A C-shaped aluminium casting slides through a roller carriage. Rollers on both flanks keep it from moving sideways, and the soft flanks need a running surface. All radii and angles are from the C's centre.

- Flank: flat, free between radius 751 mm and 773 mm, ending at ±81.6°.
- Rollers: hardened steel, 22 mm diameter, axis radial, covering radius 763 to 775 mm.
- Eccentrics can set the rollers to bear 1 to 2 mm off the flank.
- Rollers travel from -61° to +79°.
- Load: up to 2.3 kN on one roller, when the C lies flat.
- No screw heads in the rollers' path.
- One surface per flank; 400 a year.

Steel on steel, 2.3 kN on a 22 mm roller over about 9.6 mm of width gives a contact pressure near 0.9 GPa. Cast aluminium would dent, so the track is hard spring steel.

The flank is flat, so the strip is a flat arc and needs no rolling. The laser cuts it from sheet that is already hard, which avoids distortion from heat treatment.

It is 1.5 mm thick, the middle of the eccentrics' range. It fills the flank from radius 751.25 to 773 mm, which gives a broad face for adhesive and no need for holes. It runs to ±81°. That is 2° past the rollers' furthest point, and short of the casting's end. Being symmetrical, one shape serves both flanks.

The model, in CadQuery:

```python
"""Side track. The C's centre is at (0, -435, 0), with its axis along y; the strip is drawn in the C's middle plane, not out on a flank."""

import cadquery as cq

ARC_Y = -435  # the arc's middle plane
LOAD_ROLLER_D = 32
ROLLER_R = 731
ARC_OUT = 773
TRACK_T = 4
TRACK_PLAY = 0.5
SIDE_TRACK_T = 1.5
SIDE_TRACK_END = 81
TRACK_R = ROLLER_R + (LOAD_ROLLER_D + TRACK_PLAY) / 2 + TRACK_T  # the strip's inner radius

strip = (
    cq.Workplane("XY", origin=(0, ARC_Y, 0))
    .moveTo((TRACK_R + ARC_OUT) / 2, 0)
    .rect(ARC_OUT - TRACK_R, SIDE_TRACK_T)
    .revolve(2 * SIDE_TRACK_END, (0, 0, 0), (0, 1, 0))
    .rotate((0, 0, 0), (0, 1, 0), -SIDE_TRACK_END)
)

result = strip
```
